At the rear of each track a robot has an idler made of two plastic discs on one axle. This part joins a disc to the axle. Zero is the outer face of the axle's bearing; distances run outward.

- Axle: 24.96 mm journal, then an M20 thread. Nut and washer press the part against the bearing's inner ring, which is 35 mm in bore and 46.8 mm outside.
- Shaft seal: its lip runs on a 50 mm diameter, between 1.5 and 9.5 mm.
- The fixed bearing housing ends at 10 mm.
- Disc: polyethylene, 20 mm thick, from 24 to 44 mm, bore 60 mm. Six steel sleeves on a 100 mm circle take M8 bolts that reach 10 mm past the disc.
- Radial load: up to 7.1 kN a disc, at 165 rpm.
- Muddy water stands against the seal.
- Needed: 96 a year.

Seal track, disc seat and axle bore must run true to each other, so I turn the track's seat, the disc seat and the bore in one piece of 6061-T6. The track itself is a ring of 440C stainless steel, hardened to at least 55 HRC. A lip that runs in grit wants about 55 HRC under it, and bare 6061-T6 has only some 95 HB, so it would be grooved and let water into the bearing.

The ring is 44 mm in bore, 50 mm outside and 11 mm long. It is a piece of its own, which the model leaves out. It is pressed on (H7/s6) with retaining compound, which also keeps water from creeping under it, and then ground true to the axle bore. Chamfers of 0.5 mm lead its bore onto the hub, and its outer edge, rounded and polished, into the seal. How long lip and ring last in dirty water still has to be tested.

From the bearing outward, a 44 mm shoulder, 1 mm long, touches only the inner ring. Then comes the ring, on a seat of the same 44 mm. At 12 mm, 2 mm clear of the fixed housing, the hub widens into a 124 mm flange, 12 mm thick, which the ring is pressed against. This gives the disc a broad seat, and the M8 bolts 10 mm of thread.

A 59.8 mm pilot fills the disc's bore over its whole 20 mm. Spread over 60 x 20 mm, 7.1 kN presses on the polyethylene with 5.9 MPa. The pilot ends flush with the disc, so the axle nut clamps metal and never the plastic.

The 25 mm bore guides the hub on the axle's journal.

The model, in CadQuery:

```python
"""Idler hub. z = 0 lies at the middle of the track, 70 mm inward of the bearing's outer face, and z runs outward."""

import cadquery as cq

DISC_T = 20
BEARINGS = {6202: (15, 35, 11), 6205: (25, 52, 15), 6206: (30, 62, 16), 6207: (35, 72, 17)}  # ISO 15: bore, outside, width
WHEEL_X = 114
HUB_X = 80
SEAT_X = 70
IDLER_PCD = 100
IDLER_SCREWS = 6
IDLER_PILOT_D = 60
IDLER_FLANGE_D = 124


def half_section(*profile):
    """Half the section of a turned piece, from corners (diameter, z) or (diameter, z, chamfer)."""
    points, outline = [cq.Vector(c[0] / 2, c[1]) for c in profile], []
    for k, (corner, p) in enumerate(zip(profile, points)):
        beside = points[k - 1], points[(k + 1) % len(points)]
        outline += [p + (q - p).normalized() * corner[2] for q in beside] if len(corner) > 2 else [p]
    return cq.Workplane("XZ").polyline([(p.x, p.y) for p in outline]).close()


seat, bore = WHEEL_X - DISC_T, BEARINGS[6205][0]
# the seal's lip runs on a hardened ring, 44 x 50 x 11, which is pressed on against the flange and left out here
hub = (
    half_section((bore, SEAT_X, 0.5), (44, SEAT_X), (44, HUB_X + 2), (IDLER_FLANGE_D, HUB_X + 2, 0.5), (IDLER_FLANGE_D, seat, 0.5),
                 (IDLER_PILOT_D - 0.2, seat), (IDLER_PILOT_D - 0.2, WHEEL_X, 1), (bore, WHEEL_X, 0.5))
    .revolve(360, (0, 0), (0, 1))
    .faces(">Z").workplane(origin=(0, 0, 0))
    .polarArray(IDLER_PCD / 2, 30, 360, IDLER_SCREWS)
    .hole(8)  # M8
)

result = hub
```
